Each of the two alumina fingers of a wafer robot's hand ends in a flat seat, 16 mm long from a shoulder to the fingertip and 8 mm wide at the tip, and needs a piece there that supports the wafer's edge and stops it sliding outward. With the shoulder and the piece's base as datums, the lower edge of the 0.775 mm thick, 300 mm wafer lies 11.5 mm out and 1.9 mm up; it may land 1.6 mm further out or 6.5 mm further in, and has to be stopped within 3 mm of outward travel. Contact must be at one point, without metal, under 0.35 N in vacuum at up to 120 °C, and 600 pieces a year should fit either finger.

Support and stop are one piece of sapphire, which is hard, metal-free and expands much like the alumina under it. A ridge climbs outward at 4 degrees and passes 1.9 mm at the wafer's edge. Its roof falls 8 degrees to each side, so the round edge touches only the ridge, which is rounded to 3 mm.

The lip stands 13.5 mm from the shoulder, 2 mm beyond the nominal edge. A wafer 1.6 mm out still lands on the ramp, clear of the 0.3 mm radius at the lip's foot.

The lip is 2.5 mm thick and 2.9 mm high. A 0.4 mm lead-in leaves its upright face 0.46 mm above the ramp, just over the wafer's half thickness of 0.39 mm. That margin is small, so stopping needs a test.

The piece is symmetrical about its ridge and fits both fingers. Base and sides are ground first, then the roof up to the lip, then the lip.

The part in build123d (millimetres):

```python
"""Tip pad."""

from math import radians, tan
from build123d import *

WAFER_D = 300
WAFER_Z = 4  # where its lower edge meets the ridge, above the finger's underside
WAFER_PLAY = 2  # to the lip, so that a wafer 1.6 further out still lands on the ramp
THICK = 2.5  # of the finger
SEAT_DEPTH = 0.5  # of the seat in the finger's top
BOND = 0.1  # epoxy under each pad, kept at this thickness by glass spacer beads in it
TIP_FROM, TIP_LENGTH, TIP_W = 138.5, 16, 8
RAMP_ANGLE = 4  # along the ridge
ROOF_ANGLE = 8  # to each side of it
RIDGE_R = 3  # lapped, so that the wafer's edge bears on no sharp arris
PAD_CORNER = 0.8
LIP_HEIGHT = 1  # above the wafer's underside
LIP_LEAD = 0.4
LIP_FOOT_R = 0.3
SEAT_Z = THICK - SEAT_DEPTH
PAD_Z = SEAT_Z + BOND
LIP_X = WAFER_D / 2 + WAFER_PLAY - TIP_FROM
LIP_TOP = WAFER_Z + LIP_HEIGHT - PAD_Z
FROM_LOW_END = (Align.MIN, Align.CENTER)


def ridge_height(radius):
    """Height of a pad's ridge above its base, so far from the wafer's centre."""
    return WAFER_Z - PAD_Z + (radius - WAFER_D / 2) * tan(radians(RAMP_ANGLE))


def ridge_tangent(start, lean):
    """The plane that touches a pad's rounded ridge, leaning to one side by so many degrees."""
    ramp = Pos(Z=ridge_height(start)) * Rot(Y=-RAMP_ANGLE)
    return Plane(ramp * Pos(Z=-RIDGE_R) * Rot(X=lean) * Pos(Z=RIDGE_R))


def wedge(start, length, width):
    """A ramp with a roof of two facets, so that the wafer's round edge touches it at one point."""
    with BuildPart() as block:
        with BuildSketch():
            RectangleRounded(length, width, PAD_CORNER, align=FROM_LOW_END)
        extrude(amount=2 * ridge_height(start + length))
        for lean in (-ROOF_ANGLE, ROOF_ANGLE):
            split(bisect_by=ridge_tangent(start, lean), keep=Keep.BOTTOM)
        fillet(block.edges().sort_by(SortBy.LENGTH)[-1], RIDGE_R)
    return block.part


with BuildPart() as pad:
    with BuildSketch(Pos(LIP_X)) as lip:
        Rectangle(TIP_LENGTH - LIP_X, TIP_W, align=FROM_LOW_END)
        fillet(lip.vertices().group_by(Axis.X)[-1], PAD_CORNER)
    extrude(amount=LIP_TOP)
    chamfer(pad.edges().group_by(Axis.Z)[-1].sort_by(Axis.X)[0], LIP_LEAD)
    add(wedge(TIP_FROM, TIP_LENGTH, TIP_W))
    lip_face = pad.faces().filter_by(Plane.YZ).sort_by(Axis.X)[1]
    fillet(lip_face.edges().sort_by(Axis.Z).filter_by(Axis.Z, reverse=True)[:-1], LIP_FOOT_R)

result = pad.part
```
